Design the hinged fluke of a four-fluke folding anchor for rock, weed and firm sand. Datum: its pivot, 23 mm from the vertical shank's axis; sizes in mm, fluke open.

- Pivot: 8 rivet through a lug 6.6 thick, whose farthest corner turns at radius 17.3.
- Open stop: 65 to 70° from the shank, against a hub face 10.3 inward at 14 below the pivot, leaning away 1.5° downward.
- Lock: a collar's skirt, rim 9 above the pivot, outer radius 23.9 about the shank, flaring 15° over 6. It must block closing.
- Tip: at least 97 outward when open; at most 130 from the pivot.
- Folded: lies along the 16 bar, clears nubs of radius 12 at 37 to 46 above the pivot, enters a cup with a 40 mouth, and stays within an 85 circle.
- Load: 500 N on the tip, outward and 53° below horizontal; 200 N closing knocks.
- Salt water; 80,000 a year.

With the tip 125 mm out, 500 N turns the fluke with 62 Nm. A heel past the pivot takes this on the hub. It is 14 mm deep, against 8.5 mm at the neck, so its toe bears about 16 mm below the pivot and pushes with 3.9 kN. Only the toe touches; the rest is relieved.

The root is a fork, 16 mm wide with an 8 mm slot, which leaves two 4 mm cheeks. The slot ends 18.5 mm out, beyond the lug's swing. A notch in the cheeks takes the collar's skirt with 0.5 mm of gap, and its outer wall blocks closing. It lies on the pulled side, where plain bending gives about 107 MPa, so its corner is R2.5.

The blade is a spoon 32 mm wide, hollow toward the shank to hold ground and clear the nubs. Its tip is blunt so that the iron fills it.

Ductile iron survives knocks on rock. It is sand cast on its side with one core for spoon and slot, drilled through both cheeks at once, and galvanized.

The part in FreeCAD (millimetres):

```python
"""Fluke, drawn level: the origin is its pivot, x runs toward the tip and z toward the shank.

Open, it stands with x tilted up by RISE. PARTING_Z, PIVOT_Z and SEAT_Z are heights above
the lower end of the crown, the casting that carries the hub and the lugs.
"""

from math import cos, radians, sin, sqrt, tan

import FreeCAD as App
import Part
from FreeCAD import Vector

DRAFT, EDGE_R = 1.5, 1
SLOPE = tan(radians(DRAFT))
HUB_W = 26
PARTING_Z = 46
PIVOT_R, PIVOT_Z = 23, 47.5
SEAT_Z = 56.5
COLLAR_D = 51
SKIRT_H, SKIRT_TAPER = 6, 15  # of the locking collar; it drops behind the flukes' shoulders
SKIRT_R = COLLAR_D / 2 - SKIRT_H * tan(radians(SKIRT_TAPER))
RISE = 21
ROOT_W, ROOT_TOP, ROOT_BACK, ROOT_ROUND = 16, 11, -8.5, 0.15
ROOT_H = ROOT_TOP - ROOT_BACK
SLOT_W, SLOT_END, SLOT_R = 8, 18.5, 2
NOTCH_GAP, NOTCH_R = 0.5, 2.5  # takes the collar's skirt; a closing fluke pushes it sideways, not against the nubs
HEEL_BACK, HEEL_X = -14, 0  # the heel is deeper than the root, for a longer lever on the hub and strength under the notch
TOE_H, TOE_R = 5, 1  # only the toe bears
KNUCKLE_R, KNUCKLE_RELIEF = 7.5, 2  # the rest of the heel stays clear of the hub
BLADE_ROWS = [  # x, half width, rim, back, share of the section that is rounded
    (20, ROOT_W / 2, ROOT_TOP, ROOT_BACK, ROOT_ROUND), (24, 8, 10.8, -7.9, 0.2), (29, 8.2, 10.1, -6.3, 0.55),
    (36, 9.2, 8.8, -5.5, 0.9), (47, 11.8, 6.8, -6.2, 0.9), (58, 14.4, 5.1, -6.8, 0.9), (69, 15.7, 4, -7.2, 0.9),
    (81, 16, 3.5, -7.2, 0.9), (92, 15.6, 3.7, -6.6, 0.9), (102, 14.3, 4.6, -5, 0.9), (111, 11.7, 6.3, -2.1, 0.9),
    (118, 7.8, 8.4, 1.4, 0.85), (122.5, 4.2, 10.1, 4.6, 0.75),
    (125, 1.5, ROOT_TOP, 7.2, 0.7)]  # a blunt tip, so that the iron fills it
HOLLOW_H = 10
HOLLOW_ROWS = [  # x, half width and floor of the oval that sweeps out the spoon
    (25, 9, 11.2), (36, 10.6, 5.4), (47, 12.4, 2), (58, 14.7, -0.3), (69, 15.7, -1.5), (81, 16, -1.9),
    (92, 15.8, -1.3), (102, 15, 0.4), (111, 13.3, 3.3), (118, 10.8, 6.9), (123.5, 7.5, 11.1)]
PIVOT_RIVET = (8, 8.5, 11)  # its holes have room for the zinc
LOFT_DEGREE = 8


def rivet_hole(body, grip, rivet):
    """Drills through a grip that lies about the XZ plane, and countersinks both mouths."""
    _, hole_d, sink_d = rivet
    for side in (-1, 1):
        mouth, inward = Vector(0, side * grip / 2, 0), Vector(0, -side, 0)
        hole = Part.makeCylinder(hole_d / 2, 0.6 * grip, mouth, inward)
        sink = Part.makeCone(sink_d / 2, 0, sink_d / 2, mouth, inward)
        body = body.cut(hole.fuse(sink))
    return body


def blade_section(x, half_w, rim, back, rounded):
    """Round edges and a rounded back; face and back draft away from the middle."""
    side = back + rounded * (rim - EDGE_R - back)
    keel = half_w * (1 - rounded)
    start = (0, rim + SLOPE * (half_w - EDGE_R))
    runs = [  # one further point makes a line, two make a curve
        [(half_w - EDGE_R, rim)],
        [(half_w, rim - SLOPE * EDGE_R), (half_w, rim - EDGE_R)],
        [(half_w, side)],
        [(half_w, back + SLOPE * half_w), (keel, back + SLOPE * keel)],
        [(0, back)],
        [(-keel, back + SLOPE * keel)],
        [(-half_w, back + SLOPE * half_w), (-half_w, side)],
        [(-half_w, rim - EDGE_R)],
        [(-half_w, rim - SLOPE * EDGE_R), (EDGE_R - half_w, rim)],
        [start]]
    edges = []
    current = start
    for run in runs:
        poles = [Vector(x, y, z) for y, z in (current, *run)]
        if len(poles) == 2:
            curve = Part.LineSegment(*poles)
        else:
            curve = Part.BezierCurve()
            curve.setPoles(poles)
        edges.append(curve.toShape())
        current = run[-1]
    return Part.Wire(edges)


def side_outline(corners, radii, y):
    """Outline of the root at y, drafted inward from the XZ plane.

    The corners (x, z) run from the top over the heel to the back; an inside corner has a negative radius.
    """
    inset = SLOPE * abs(y)
    points = [Vector(x, y, z) for x, z in corners]
    bends = []
    for i, (point, radius) in enumerate(zip(points, radii)):
        before = (point - points[i - 1]).normalize()
        after = (points[(i + 1) % len(points)] - point).normalize()
        # Normals of the two walls, into the iron
        n1, n2 = Vector(-before.z, 0, before.x), Vector(-after.z, 0, after.x)
        mitre = (n1 + n2) * (1 / (1 + n1.dot(n2)))
        if radius:
            centre = point + mitre * radius
            middle = Vector(mitre).normalize()
            bends.append([centre - n * (radius - inset) for n in (n1, middle, n2)])
        else:
            bends.append([point + mitre * inset])
    edges = []
    for i, bend in enumerate(bends):
        edges.append(Part.LineSegment(bends[i - 1][-1], bend[0]).toShape())
        if len(bend) == 3:
            edges.append(Part.Arc(*bend).toShape())
    return Part.Wire(edges)


def fluke_body():
    """The fluke's outside, without spoon and slot."""
    seat = PIVOT_R - HUB_W / 2 + SLOPE * (PARTING_Z - PIVOT_Z + SLOT_W / 2)  # from the pivot to the hub's face
    slant = radians(RISE + DRAFT)
    top, bottom = ROOT_TOP + EDGE_R, HEEL_BACK - EDGE_R / 2
    toe = [(z * tan(slant) - seat / cos(slant), z) for z in (HEEL_BACK + TOE_H, bottom)]
    # Shoulder, floor and knuckle of the notch, laid out as the open fluke stands
    wall, floor = sqrt((SKIRT_R + NOTCH_GAP)**2 - (SLOT_W / 2)**2) - PIVOT_R, SEAT_Z - NOTCH_GAP - PIVOT_Z
    rise = radians(RISE)
    notch = [(x * cos(rise) + z * sin(rise), z * cos(rise) - x * sin(rise)) for x, z in (
        (wall + COLLAR_D / 2 - SKIRT_R, floor + SKIRT_H), (wall, floor), (KNUCKLE_RELIEF - seat, floor))]
    neck_x = BLADE_ROWS[0][0]

    # Blade
    blade = Part.makeLoft([blade_section(*row) for row in BLADE_ROWS], True, False, False, LOFT_DEGREE)

    # Root; the toe of its slanted heel lies against the hub when the fluke is open
    root = Part.makeLoft([
        blade_section(x, ROOT_W / 2, ROOT_TOP, back, ROOT_ROUND)
        for x, back in ((neck_x, ROOT_BACK), (HEEL_X, HEEL_BACK), (-ROOT_H, HEEL_BACK))], True, True)
    corners = [*notch, *toe, (2 * neck_x, bottom), (2 * neck_x, top)]
    radii = (0, -NOTCH_R, KNUCKLE_R, 0, TOE_R, 0, 0)
    side = Part.makeLoft([
        side_outline(corners, radii, y) for y in (-0.6 * ROOT_W, 0, 0.6 * ROOT_W)], True, True)
    return blade.fuse(root.common(side))


def spoon_hollow():
    ovals = []
    for x, half_w, floor in HOLLOW_ROWS:
        centre = Vector(x, 0, floor + HOLLOW_H)
        across, up = Vector(0, half_w, 0), Vector(0, 0, HOLLOW_H)
        # An ellipse takes its longer half axis first
        major, minor = (across, up) if half_w >= HOLLOW_H else (up, across * -1)
        ovals.append(Part.Wire([Part.Ellipse(centre + major, centre + minor, centre).toShape()]))
    return Part.makeLoft(ovals, True, False, False, LOFT_DEGREE)


def fork_slot():
    length = SLOT_END + 1.5 * ROOT_H
    slot = Part.makeBox(length, SLOT_W, 2 * ROOT_H, Vector(SLOT_END - length, -SLOT_W / 2, -ROOT_H))
    upright = [edge for edge in slot.Edges if edge.BoundBox.ZLength > ROOT_H]
    return slot.makeFillet(SLOT_R, upright)


fluke = fluke_body().cut(spoon_hollow()).cut(fork_slot())
result = rivet_hole(fluke, ROOT_W, PIVOT_RIVET).removeSplitter()
Part.show(result)
```
